- Lowest board of a teaching satellite's electronics stack. It carries the battery and gathers the frame's wires and the charging socket. 200 a year, indoors.
- Datum: midway between the front columns and between the column rows; x right, y rear.
- Columns: M3 studs at (±40.0, -42.87), (-36.2, 42.87) and (37.47, 42.87). The 6 mm studs need 4 mm of thread below the board.
- Battery: 66.6 mm in x by 74.9 mm in y, centred at (-1.7, 0), about 0.2 kg, stuck flat.
- Charging socket: surface mounted, 8 mm wide, 9.3 mm deep, mouth flush with the rear edge at x = -20. Two 0.8 mm pegs on its centreline, 1.5 and 6.5 mm from the mouth.
- Frame wires: 20 points at the left, 6 at the right, 2.54 mm pitch.
- 14 spare points along the front.
- Whole stack inside 100 x 100 mm.

This board is a tray with wiring round its rim, so the battery's footprint decides where holes may go. I make it as a printed circuit board in FR4, etched, drilled and routed to 89 x 95 mm.

At 1.6 mm thick it leaves 4.4 mm of each stud for the thread below. The column holes are 3.2 mm.

The frame's wires get 1.0 mm holes in rows at x = -42, -39.3 and 39.3. The nearest hole edge is 3.8 mm from the battery on the left and 7.2 mm on the right, so joints stay reachable with the battery in place. The spare points run along y = -44, about 6 mm in front of it.

Two 1.0 mm holes at y = 41 and 46 locate the charging socket's pegs before it is soldered. The rear hole keeps 1 mm of board to the edge. The rear left corner has a notch of 3.5 x 14 mm.

The part in OpenSCAD (millimetres):

```openscad
// Battery deck.

$fn = 96;

BOARD_W = 89;
BOARD_D = 95;
BOARD_T = 1.6;
BOARD_CORNER = 2;
COLUMN_HOLE = 3.2;
FRONT_SPAN = 80.01;
REAR_SPAN = 73.66;
ROW_SPAN = 85.73;
REAR_SHIFT = 0.635;
COLUMNS = [
    [-FRONT_SPAN / 2, -ROW_SPAN / 2],
    [FRONT_SPAN / 2, -ROW_SPAN / 2],
    [REAR_SHIFT - REAR_SPAN / 2, ROW_SPAN / 2],
    [REAR_SHIFT + REAR_SPAN / 2, ROW_SPAN / 2]
];
DECK_NOTCH = [3.5, 14];  // rear left corner of the battery deck
PITCH = 2.54;
PIN_HOLE = 1.0;

DECK_FRONT_GROUPS = [[[-23.2, -44], 2], [[-15.3, -44], 2], [[-6, -44], 3], [[4.6, -44], 3], [[15.1, -44], 3]];
DECK_SIDE_GROUPS = [[[-42, 8], 8], [[-39.3, 5], 6], [[-39.3, -20], 6], [[39.3, -24], 3], [[39.3, 18], 3]];
DECK_LONE_HOLE = [-29.6, -44];
JACK = [8, 9.3, 5.3];
JACK_PEG_HOLE = 1;
JACK_PEG_YS = [-3.15, 1.85];
JACK_AT = [-20, (BOARD_D - JACK[1]) / 2];

// Evenly spaced children about a centre, along x or turned by angle.
module row(centre, count, angle = 0, pitch = PITCH) {
    translate(centre)
        rotate(angle)
            for (k = [0 : count - 1])
                translate([(k - (count - 1) / 2) * pitch, 0])
                    children();
}

// Outline of a stack board with its rear left corner notched.
module stack_outline(notch) {
    x = BOARD_W / 2;
    y = BOARD_D / 2;
    c = BOARD_CORNER;
    polygon([
        [-x, c - y], [c - x, -y],
        [x - c, -y], [x, c - y],
        [x, y - c], [x - c, y],
        [notch[0] - x + c, y], [notch[0] - x, y - c],
        [notch[0] - x, y - notch[1] + c],
        [c - x - 1, y - notch[1]], [-x, y - notch[1] - 1]
    ]);
}

module pads() {
    translate(DECK_LONE_HOLE) circle(d = PIN_HOLE);
    for (group = DECK_FRONT_GROUPS)
        row(group[0], group[1]) circle(d = PIN_HOLE);
    for (group = DECK_SIDE_GROUPS)
        row(group[0], group[1], 90) circle(d = PIN_HOLE);
}

module pegs() {
    for (y = JACK_PEG_YS)
        translate([JACK_AT[0], JACK_AT[1] - y]) circle(d = JACK_PEG_HOLE);
}

linear_extrude(height = BOARD_T)
    difference() {
        stack_outline(DECK_NOTCH);
        for (at = COLUMNS)
            translate(at) circle(d = COLUMN_HOLE);
        pads();
        pegs();
    }
```
